In a toy quadcopter's arm a level motor turns an upright rotor shaft of 1.5 mm, and this wheel joins the two. From the point where both axes cross, the nylon pinion (9 teeth, module 0.3, 20°, tip radius 1.7 mm, root radius 1.07 mm, teeth 0.5 mm thick on the pitch circle) lies 2.9 to 5.5 mm out and the motor shaft's end 2.0 mm out; the flanges of the shaft's two bushes, 4 mm across, face each other 3.05 mm above and below, and the housing's wall is 4.65 mm away, rounded with a radius of 1.95 mm into the roof, which is 3.55 mm up. The rotor turns at up to 16,800 rpm, 2.67 times slower than the motor, with 2.2 mN·m at most and 0.3 N of lift, which the wheel passes to the upper flange; 800,000 a year.

Lift pulls the shaft upward, so the wheel goes above the pinion with its teeth down. Tooth force then pushes the same way, and the upper flange alone sets the mesh.

Acetal slides well on both nylon and bronze and moulds to fine teeth. There are 24, between radii of 3.6 and 4.3 mm. Their thickness and flank angle change along the radius, because the wheel moves faster further out, while the pinion does not. Backlash is 0.1 mm. Tips clear the pinion's root by 0.13 mm, and roots clear its tips by 0.15 mm.

The hub is 5.98 mm long between flanges 6.10 mm apart, which leaves 0.12 mm of end float. At 3.2 mm across it passes the motor shaft's end with 0.4 mm to spare. The bore is 1.44 mm, for a press fit. The rim, 8.68 mm across, runs 0.3 mm inside the housing's wall, and its back edge passes the rounded corner above with 0.23 mm to spare.

The gate stands on the back of the web, off teeth and thrust face.

CAD program (CadQuery, mm):

```python
"""Crown gear, drawn upside down: +z points down in the arm. z = 0 is the pinion's axis, and the teeth point at it; the short end of the hub is the thrust face."""

from math import acos, cos, pi, radians, tan
import cadquery as cq

ARM_R = 4.6
ARM_WALL = 1.05
MODULE, PRESSURE_ANGLE, PINION_TEETH, CROWN_TEETH, BACKLASH = 0.3, 20, 9, 24, 0.1
PINION_TOOTH = 0.5
CROWN_RADII, CROWN_TIP, CROWN_ROOT, CROWN_BACK = (3.6, 3.95, 4.3), 1.2, 1.85, 2.7
CROWN_RIM_R, CROWN_RIM_H, CROWN_HUB_D, END_FLOAT = 4.34, 0.25, 3.2, 0.12
SHAFT_D = 1.5
GEAR_PRESS = 0.06
BUSH_FLANGE_T = 0.5
BUSH_Z = ARM_R - ARM_WALL
THRUST_Z = BUSH_Z - BUSH_FLANGE_T - 0.02  # the crown lies over the pinion: lift and tooth force both hold it against the upper bush, which sets the mesh
CROWN_HUB_TOP = THRUST_Z + 0.04 - END_FLOAT


def both_sides(points):
    return points + [(-x, y) for x, y in reversed(points)]


PITCH_R = MODULE * PINION_TEETH / 2
BASE_R = PITCH_R * cos(radians(PRESSURE_ANGLE))


def half_tooth(r):
    """Half the angle that a pinion tooth takes up at the radius r, in radians; radial under the base circle."""
    involute = lambda at: tan(acos(BASE_R / at)) - acos(BASE_R / at)
    return PINION_TOOTH / 2 / PITCH_R + involute(PITCH_R) - involute(max(r, BASE_R))


def crown_tooth():
    """At each radius the tooth is the rack that rolls on the pinion there."""
    sections = []
    for radius in CROWN_RADII:
        rolling, pitch = radius * PINION_TEETH / CROWN_TEETH, 2 * pi * radius / CROWN_TEETH
        thick = pitch - 2 * rolling * half_tooth(rolling) - BACKLASH
        half = lambda depth: min(thick / 2 + (depth - rolling) * tan(acos(BASE_R / rolling)), pitch / 2 - 0.04)
        points = both_sides([(half(CROWN_ROOT), -CROWN_ROOT - 0.1), (half(CROWN_ROOT), -CROWN_ROOT), (half(CROWN_TIP), -CROWN_TIP)])
        sections.append(cq.Wire.makePolygon([cq.Vector(radius, y, z) for y, z in points], close=True))
    return cq.Workplane(obj=cq.Solid.makeLoft(sections))


hub, top = CROWN_HUB_D / 2, CROWN_HUB_TOP
gear = (
    cq.Workplane("XZ")
    .polyline([(0, -THRUST_Z), (hub - 0.2, -THRUST_Z), (hub, -CROWN_BACK), (CROWN_RADII[0], -CROWN_BACK), (CROWN_RIM_R, -CROWN_ROOT - CROWN_RIM_H), (CROWN_RIM_R, -CROWN_ROOT),
               (hub, -CROWN_ROOT), (hub - 0.06, top), (0, top)])
    .close()
    .revolve(360, (0, 0, 0), (0, 1, 0))
)
tooth = crown_tooth()
for i in range(CROWN_TEETH):
    gear = gear.union(tooth.rotate((0, 0, 0), (0, 0, 1), (i + 0.5) * 360 / CROWN_TEETH))

result = gear.faces(">Z").workplane(origin=(0, 0, top)).cskHole(SHAFT_D - GEAR_PRESS, SHAFT_D + 2 * 0.15, 90)
```
